I need one pinion that serves two small gearboxes in a robot vacuum, the wheel drive and the side brush drive. It goes on a 2 mm steel motor shaft whose end is knurled to 2.04 mm over 4.4 mm of length.

It drives acetal gears of module 0.5, 20 degrees, profile shift -0.3. In the wheel drive that is 46 teeth, 4 mm wide, at 14.5 mm centres. In the brush drive it is 42 teeth, 3.2 mm wide, at 13.5 mm. Total backlash should be 0.06 mm.

Speeds go up to 6,400 rpm. The worst torque is about 7 mN m, when a wheel jams. The pinion must never slip on its shaft. There are four in each robot, so 400,000 a year.

Both centre distances give the same count: 2 x 14.5 / 0.5 - 46 = 12 and 2 x 13.5 / 0.5 - 42 = 12. Twelve teeth at 20 degrees would be undercut without a shift of at least 0.298, so +0.3 suits them and balances the gears' -0.3. The tips are then 7.3 mm across. Each tooth is thinned by 0.03 mm, half of the backlash.

A plastic pinion would creep on the knurl and let go in time. Brass holds the press fit, with 1.5 mm of metal between the 2 mm bore and the tooth roots. Free-cutting bar is turned, reamed and parted off, then hobbed.

The width is 4.5 mm. That covers the 4 mm gear with 0.5 mm to spare for the depth of pressing, and takes nearly the whole knurl. At 7 mN m the tooth force is 7 / 3 = 2.3 N, which is little for brass.

The part in build123d (millimetres):

```python
"""Motor pinion."""

import math
from functools import cache
from build123d import *

DRAFT = 0.6
WHEEL_STAGES = [(0.5, 12, 46), (0.6, 12, 52), (0.8, 12, 44)]  # module, driving and driven teeth
SHIFT, BACKLASH = 0.3, 0.12  # in modules
SIDES = (-1, 1)


def sin(a):
    return math.sin(math.radians(a))


def cos(a):
    return math.cos(math.radians(a))


def disc(d, *centres, bore=0):
    with BuildSketch(mode=Mode.PRIVATE) as s:
        with Locations(*(centres or [(0, 0)])):
            Circle(d / 2)
            if bore:
                Circle(bore / 2, mode=Mode.SUBTRACT)
    return s.sketch


def prism(outline, z0, z1, taper=DRAFT, on=Plane.XY):
    """The outline at z0, extruded to z1; it narrows on the way by the draft angle."""
    solids = []
    for face in outline.faces():
        solid = Solid.extrude(face.moved(Location((0, 0, z0))), (0, 0, z1 - z0))
        if taper:
            walls = [f for f in solid.faces() if abs(f.normal_at().Z) < 0.1]
            solid = solid.draft(walls, Plane((0, 0, z0), z_dir=(0, 0, z1 - z0)), taper)
        solids.append(solid.moved(on.location))
    return solids[0] if len(solids) == 1 else Compound(solids)


def pad(outline, z0, z1, taper=DRAFT, on=Plane.XY):
    add(prism(outline, z0, z1, taper, on).solids())


def pocket(outline, z0, z1, taper=DRAFT, on=Plane.XY):
    add(prism(outline, z0, z1, taper, on).solids(), mode=Mode.SUBTRACT)


def plate(outline, z0, z1, on=Plane.XY):
    pad(outline, z0, z1, 0, on)


def pierce(outline, z0, z1, on=Plane.XY):
    pocket(outline, z0, z1, 0, on)


def tip_radius(module, count, shift):
    return module * (count / 2 + 1 + shift)


def teeth(module, count, driven):
    """An involute outline, 20 degrees. A driving gear has a tooth on +x, a driven one a gap on -x."""
    shift = -SHIFT if driven else SHIFT
    pitch = module * count / 2
    base, tip, root = pitch * cos(20), tip_radius(module, count, shift), pitch - module * (1.25 - shift)
    involute = lambda r: math.sqrt((r / base) ** 2 - 1) - math.acos(base / r)
    half = lambda r: math.degrees((math.pi / 2 + 2 * shift * math.tan(math.radians(20)) - BACKLASH / 2) / count + involute(pitch) - involute(max(r, base)))
    foot = max(base, root)
    flank = (foot, (foot + tip) / 2, tip)
    at = lambda r, a: (r * cos(a), r * sin(a), 0)
    edges = []
    for k in range(count):
        a = (k + 0.5) * 360 / count + 180 if driven else k * 360 / count
        for s in SIDES:
            edges.append(Edge.make_three_point_arc(*[at(r, a + s * half(r)) for r in flank]))
            if root < base:
                edges.append(Edge.make_line(at(root, a + s * half(root)), at(base, a + s * half(root))))
        edges.append(Edge.make_line(at(tip, a - half(tip)), at(tip, a + half(tip))))
        edges.append(Edge.make_line(at(root, a + half(root)), at(root, a + 360 / count - half(root))))
    return Face(Wire(edges))


def pinion(stage, shaft):
    with BuildPart() as gear:
        plate(teeth(*stage[:2], False), 0, PINION_W)
        pierce(disc(shaft), 0, PINION_W)
    return gear.part


PINION_W = 4.5


@cache
def make_motor_pinion():
    return pinion(WHEEL_STAGES[0], 2)


result = make_motor_pinion()
```
